Needed: 1,000 a year of the lid that closes the top and both sides of a mains-powered control box. It drops on from above and comes off for service. Sizes are in mm from the box's rear left bottom corner: x across, y back to front, z up.
- The tray's outer walls lie at x 1.1 and 197.9, from y 6.1 to 353.9, up to z 50. They have M3 threads at y 50, 210 and 310, z 42, on both sides. The tray is bare galvanised steel and is earthed.
- The end panels are 1.5 thick with outer faces at y 0 and 360. They reach z 107.2 between x 3.4 and 195.6. Below z 8 they are 199 wide.
- Warm air leaves through both sides between y 65 and 165: at least 2,000 mm² in all, with no opening that admits a 12 mm finger.
- The box's bay is 225 wide and 125 high.
- No load but handling. Indoors, wiped with alcohol. The edges round the end panels must not cut.
- The lid is metal and within reach, so it must be earthed.

The lid carries nothing, so 0.8 mm DC01 is enough, laser cut, brushed to round its edges, folded to a U and powder coated.

Sheet this thin has a sharp, floppy edge. The edges that frame the end panels are therefore hemmed with a 3.4 mm return. The hems stop 4 mm short of the corners to clear the punch. That leaves about 7 mm of raw edge at each of the four top corners, and the notched ends of the skirts are raw too. Left as the laser cuts them, these edges could cut a hand. The flat blank is therefore brushed on both faces until all its edges are rounded to about 0.2 mm, before it is folded and painted.

Inside, the lid is 0.3 mm clear of each tray wall, room for paint and bending error. The skirts stop at z 3. Their ends are notched round the wide feet of the panels with 1.2 mm of play, and a sloped lead-in guides the lid down.

Each side has twelve slots of 36 × 3 mm. At 106 mm² each they give about 2,550 mm² in all, and 3 mm keeps fingers out. They run from z 56 to 92, above the tray's walls. The screw holes are 4 mm, so six M3 screws find their threads. Paint insulates the lid, so the screws need toothed washers under their heads: the teeth cut through to the steel and earth the lid to the tray. Plain washers won't do.

CAD program (FreeCAD, mm):

```python
"""Cover. The blank's edges are rounded to about 0.2 on both faces before folding; not drawn."""

import FreeCAD as App
import Part
from FreeCAD import Vector

WIDTH, HEIGHT = 199, 110
DEPTH = 360
COVER_T, COVER_SKIRT, HEM = 0.8, 3, 3.4
HEM_RELIEF = 4  # the hems stop short of the corners to clear the punch
PANEL_T = 1.5
PANEL_FOOT = 8
END_PLAY = 1.2
LEAD_IN = 2
COVER_SCREWS = [(y, 42) for y in (50, DEPTH / 2 + 30, DEPTH - 50)]
OUTLETS, OUTLET_PITCH = (115, 74), 8  # air slots in both sides
M3_LOOSE = 4


def rounded_block(inset, radius):
    """Block from the skirt's lower edge up, inset at the sides and top, with its two long top edges rounded."""
    length, top = DEPTH - 2 * PANEL_T, HEIGHT - inset
    block = Part.makeBox(WIDTH - 2 * inset, length, top - COVER_SKIRT, Vector(inset, PANEL_T, COVER_SKIRT))
    edges = [e for e in block.Edges if abs(e.Length - length) < 1e-6 and abs(e.CenterOfMass.z - top) < 1e-6]
    return block.makeFillet(radius, edges)


def slot(y, z, length, width):
    """Upright slot through both sides, centred on y, z."""
    r, h = width / 2, (length - width) / 2
    a, b = Vector(0, y - r, z - h), Vector(0, y + r, z - h)
    c, d = Vector(0, y + r, z + h), Vector(0, y - r, z + h)
    outline = Part.Wire([
        Part.Arc(a, Vector(0, y, z - h - r), b).toShape(),
        Part.LineSegment(b, c).toShape(),
        Part.Arc(c, Vector(0, y, z + h + r), d).toShape(),
        Part.LineSegment(d, a).toShape(),
    ])
    return Part.Face(outline).extrude(Vector(WIDTH, 0, 0))


t = COVER_T
hem = Part.Face(Part.Wire([
    Part.Arc(Vector(0, 0, 0), Vector(-1.5 * t, -1.5 * t, 0), Vector(0, -3 * t, 0)).toShape(),
    Part.LineSegment(Vector(0, -3 * t, 0), Vector(HEM, -3 * t, 0)).toShape(),
    Part.LineSegment(Vector(HEM, -3 * t, 0), Vector(HEM, -2 * t, 0)).toShape(),
    Part.LineSegment(Vector(HEM, -2 * t, 0), Vector(0, -2 * t, 0)).toShape(),
    Part.Arc(Vector(0, -2 * t, 0), Vector(-0.5 * t, -1.5 * t, 0), Vector(0, -t, 0)).toShape(),
    Part.LineSegment(Vector(0, -t, 0), Vector(0, 0, 0)).toShape(),
]))
hem_foot, hem_l = PANEL_FOOT + 0.3, HEIGHT - HEM_RELIEF - PANEL_FOOT - 0.3
middle, inward = Vector(0, DEPTH / 2, 0), Vector(0, 1, 0)
hems = []
for origin, along, length in ((Vector(HEM_RELIEF, PANEL_T, HEIGHT), Vector(1, 0, 0), WIDTH - 2 * HEM_RELIEF),
                              (Vector(0, PANEL_T, hem_foot), Vector(0, 0, 1), hem_l),
                              (Vector(WIDTH, PANEL_T, hem_foot + hem_l), Vector(0, 0, -1), hem_l)):
    place = App.Placement(origin, App.Rotation(inward, along.cross(inward), along, "ZXY"))
    hems.append(hem.extrude(Vector(0, 0, length)).transformed(place.toMatrix()))
hems += Part.makeCompound(hems).mirror(middle, inward).Solids

end = PANEL_T + END_PLAY
relief = Part.Face(Part.makePolygon([
    Vector(0, 0, COVER_SKIRT),
    Vector(0, end + LEAD_IN, COVER_SKIRT),
    Vector(0, end, COVER_SKIRT + LEAD_IN),
    Vector(0, end, hem_foot),
    Vector(0, 0, hem_foot),
    Vector(0, 0, COVER_SKIRT),
])).extrude(Vector(WIDTH, 0, 0))

cover = rounded_block(0, 2 * t).cut(rounded_block(t, t))
cover = cover.multiFuse(hems).removeSplitter()

cuts = [Part.makeCylinder(M3_LOOSE / 2, WIDTH, Vector(0, y, z), Vector(1, 0, 0)) for y, z in COVER_SCREWS]
cuts += [slot(OUTLETS[0] + OUTLET_PITCH * (i - 5.5), OUTLETS[1], 36, 3) for i in range(12)]
cuts += [relief, relief.mirror(middle, inward)]  # the skirts clear the panels' feet
cover = cover.cut(cuts).removeSplitter()

result = cover
Part.show(result)
```
